Five round cups on a drone's camera gimbal hold motor drivers, screws and wiring. Each needs a lid, and one design should fit all five. At the rim, the opening is a 34.8 mm circle with a tail for cables: 14 mm wide, ending 26.4 mm from the circle's centre. The inside walls close in by 1.5° with depth. The cups are die-cast in aluminium and painted, and their openings are not machined. The rim's outside is at least 37.4 mm across, its tail ending 27.7 mm from the centre. There are no screw holes. The lid is bedded in a sealant that peels, so that a technician can open the cup. It carries nothing but a finger's push, and every gram on the gimbal has to be turned. Rain, sun, -20 to 50 °C. 100,000 a year.

With no screws, the lid must find its own place and leave the sealant a clean joint. It is a flat plate, 1.2 mm thick, with a low skirt underneath that enters the opening. The skirt follows the opening with a 0.2 mm gap and narrows by 1.5° like the cup's wall, so that it slips in easily and finds its place. A closer fit could jam: casting and moulding may each be 0.1 mm off across the opening, which takes 0.1 mm a side, and paint and heat can take 0.08 mm more. That is 0.18 mm in all, and a gap of 0.04 mm would fall 0.14 mm short of it. A skirt that is only 0.03 mm a side too big for its cup stops 1.1 mm short of its seat. The skirt is 1.2 mm deep and about 1.1 mm thick. Inside it the lid is hollow, which saves weight and keeps the wall even.

The plate is 36.8 mm across, and laps the opening by 1 mm all round. The smallest rim is 0.3 mm wider on each side. The scatter of casting and moulding can widen the skirt's gap to 0.3 mm, and a lid that sits so far to one side still does not stand out beyond the rim, as a plate of the rim's own 37.4 mm would. Its edge slopes by 30° and offers little for a finger or branch to catch. PC-ABS is light and tough. An injection mould without slides makes the keyhole shape in one shot, which suits 100,000 a year.

The part in build123d (millimetres):

```python
"""Gimbal cap. Closes a cup; origin on the cup's rim."""

import math
from build123d import *

DRAFT = 1.0
JOINT_D = 38
CUP_TAIL = 28
CUT, ASIDE = Mode.SUBTRACT, Mode.PRIVATE


def slab(width, height, radius=0, at=(0, 0), turn=0):
    with BuildSketch(mode=ASIDE) as sketch:
        with Locations(at):
            RectangleRounded(width, height, radius, turn) if radius else Rectangle(width, height, turn)
    return sketch.face()


def span(u0, u1, v0, v1, radius=0):
    return slab(abs(u1 - u0), abs(v1 - v0), radius, ((u0 + u1) / 2, (v0 + v1) / 2))


def across(axis, level):
    """The sketch plane across an axis. Its u and v are y and z across x, x and z across y, x and y across z."""
    return {"x": Plane.YZ.offset(level), "y": Plane.XZ.offset(-level), "z": Plane.XY.offset(level)}[axis].location


def feature(solids, mode):
    if mode != ASIDE:
        add(solids, mode=mode)
    return solids[0] if len(solids) == 1 else Compound(solids)


def pad(sketches, axis, start, end, draft=DRAFT, at=Location(), mode=Mode.ADD):
    """Extrudes sketches along an axis. They have their size at the start, and narrow by the draft toward the end."""
    rise = (start - end) if axis == "y" else (end - start)
    solids = []
    for sketch in sketches if isinstance(sketches, list) else [sketches]:
        solid = extrude(sketch, abs(rise), dir=(0, 0, math.copysign(1, rise)), mode=ASIDE).solid()
        if draft:
            walls = [face for face in solid.faces() if face.bounding_box().size.Z > abs(rise) / 2]
            solid = solid.draft(walls, Plane.XY if rise > 0 else Plane.XY.reverse(), draft)
        solids.append(at * across(axis, start) * solid)
    return feature(solids, mode)


def pocket(sketches, axis, start, end, draft=DRAFT, at=Location()):
    return pad(sketches, axis, start, end, draft, at, CUT)


def keyhole(inset=0.0):
    """A cup's outline, drawn in by the inset, with its tail for cables along -v."""
    with BuildSketch(mode=ASIDE) as sketch:
        Circle(JOINT_D / 2 - inset)
        add(span(inset - 8.6, 8.6 - inset, inset - CUP_TAIL, 0))
        fillet(sketch.vertices().filter_by(lambda v: v.Y < -5), 2)
    return sketch.face()


CUP_WALL = 1.6
CAP_THICK = 1.2
CAP_GAP = 0.2  # on each side of the skirt; casting, moulding, paint and heat can take 0.18

with BuildPart() as cap:
    pad(keyhole(0.6), "z", 0, CAP_THICK, 30)  # stays within the rim when the lid sits to one side
    pad(keyhole(CUP_WALL + CAP_GAP), "z", 0, -1.2, 1.5)
    pocket(keyhole(CUP_WALL + CAP_GAP + 1.06), "z", -1.2, 0)

result = cap.part
```
